Inside a robot's cast aluminium base, one piece has to carry five circuit boards and bring about 40 W of heat to the casting's wall. Sixty a year.

The datum is the middle of the four drive boards. Their centres lie at (±30, ±45) mm, with M3 fixings ±25 and ±40 mm from each centre. Each has a hot area of 50 x 20 mm on its underside, centred 19 mm above the board's centre. A soft, insulating pad 1.25 mm thick goes there and wants to be squeezed by a fifth.

The controller board faces the other way, with M3 fixings at x = ±43, y = -25 and 65. The boards' facing sides are 20 mm apart.

The wall is at x = -62. Three M5 screws come through it at y = 0 and ±72, midway between the boards. The room is 128 mm wide, and the way in is 192 mm high.

Heat has to run sideways to one wall, so the part is a thick aluminium plate between the boards, 124 x 184 x 10 mm, with one edge against the casting. From its middle, 62 mm of aluminium with 10 x 184 mm of section has about 0.2 K/W, so 40 W costs 8 K. Ten millimetres also leaves 2.5 mm on either side of the M5 threads in that edge.

With 5 mm posts on both faces, the boards come out 20 mm apart. Two ribs, 20 mm wide and 4 mm high, run under the hot areas. They leave 1.0 mm to the boards, which squeezes the 1.25 mm pads by a fifth.

The plate is milled flat on both faces with the ribs left standing. It stays bare, for good contact, but the casting's wall is rough as cast: a mean gap of 0.1 mm of air over the edge's 10 x 184 mm would have about 2.1 K/W, and cost 84 K at 40 W. So the edge must get thermal paste before it is screwed to the wall; with paste of 1 W/m K the same gap costs about 2 K. The M3 threads for the drives go right through; the controller's are 7.5 mm deep. Its size leaves 4 mm in the room's width and 8 mm in the way in.

The model, in FreeCAD:

```python
"""Heat sink."""

import FreeCAD as App
import Part
from FreeCAD import Vector

PITCH = {3: 0.5, 4: 0.7, 5: 0.8, 6: 1, 8: 1.25, 10: 1.5, 12: 1.75, 16: 2}
THREAD = {4: 10, 5: 12}  # depth of a blind thread
SINK_T = 10
SINK_W = 124
SINK_H = 184
SINK_SCREW_Z = (-72, 0, 72)
RIB_V = 19
RIB_W = 20
RIB_H = 4
DRIVE_W, DRIVE_H, DRIVE_AT = 58, 88, [(u * 30, v * 45) for u in (-1, 1) for v in (-1, 1)]
DRIVE_HOLES = [(u * (DRIVE_W / 2 - 4), v * (DRIVE_H / 2 - 4)) for u in (-1, 1) for v in (-1, 1)]
CONTROL_W, CONTROL_H, CONTROL_V = 96, 100, 20
CONTROL_HOLES = [(u * (CONTROL_W / 2 - 5), v * (CONTROL_H / 2 - 5)) for u in (-1, 1) for v in (-1, 1)]


def moved(points, x, y=0):
    return [(u + x, v + y) for u, v in points]


def pad(length, width, z0, z1, x=0, y=0):
    """Rectangle round the point, extruded from z0 to z1."""
    return Part.makeBox(length, width, z1 - z0, Vector(x - length / 2, y - width / 2, z0))


def bore(shape, diameter, z0, z1, points):
    return shape.cut([Part.makeCylinder(diameter / 2, z1 - z0, Vector(x, y, z0)) for x, y in points])


def tap(shape, size, x0, x1, points):
    """Blind threads from x0 to x1, with the core drilled three pitches further."""
    along = Vector(1, 0, 0)
    core = size - PITCH[size]
    shape = shape.cut([Part.makeCylinder(size / 2, x1 - x0, Vector(x0, y, z), along) for y, z in points])
    return shape.cut([Part.makeCylinder(core / 2, 3 * PITCH[size], Vector(x1, y, z), along) for y, z in points])


DRIVE_POSTS = [p for at in DRIVE_AT for p in moved(DRIVE_HOLES, *at)]
SINK_HOLES = [(z, SINK_T / 2) for z in SINK_SCREW_Z]
CONTROL_POSTS = moved(CONTROL_HOLES, 0, CONTROL_V)
RIBS = sorted({(0, v + RIB_V) for _, v in DRIVE_AT})
CONTROL_THREAD = 7.5


def make_heat_sink():
    """Carries the four drives on z = SINK_T and the controller on z = 0, each on four posts. Its ribs take the heat from the drives' hot areas, and its edge at -x gives that to the casting's wall."""
    sink = pad(SINK_W, SINK_H, 0, SINK_T)
    ribs = [pad(SINK_W, RIB_W, SINK_T, SINK_T + RIB_H, x, y) for x, y in RIBS]
    sink = sink.multiFuse(ribs).removeSplitter()
    sink = bore(sink, 3, 0, SINK_T, DRIVE_POSTS)
    sink = bore(sink, 3, 0, CONTROL_THREAD, CONTROL_POSTS)
    sink = bore(sink, 3 - PITCH[3], 0, SINK_T + RIB_H, CONTROL_POSTS)
    return tap(sink, 5, -SINK_W / 2, THREAD[5] - SINK_W / 2, SINK_HOLES)


result = make_heat_sink()
Part.show(result)
```
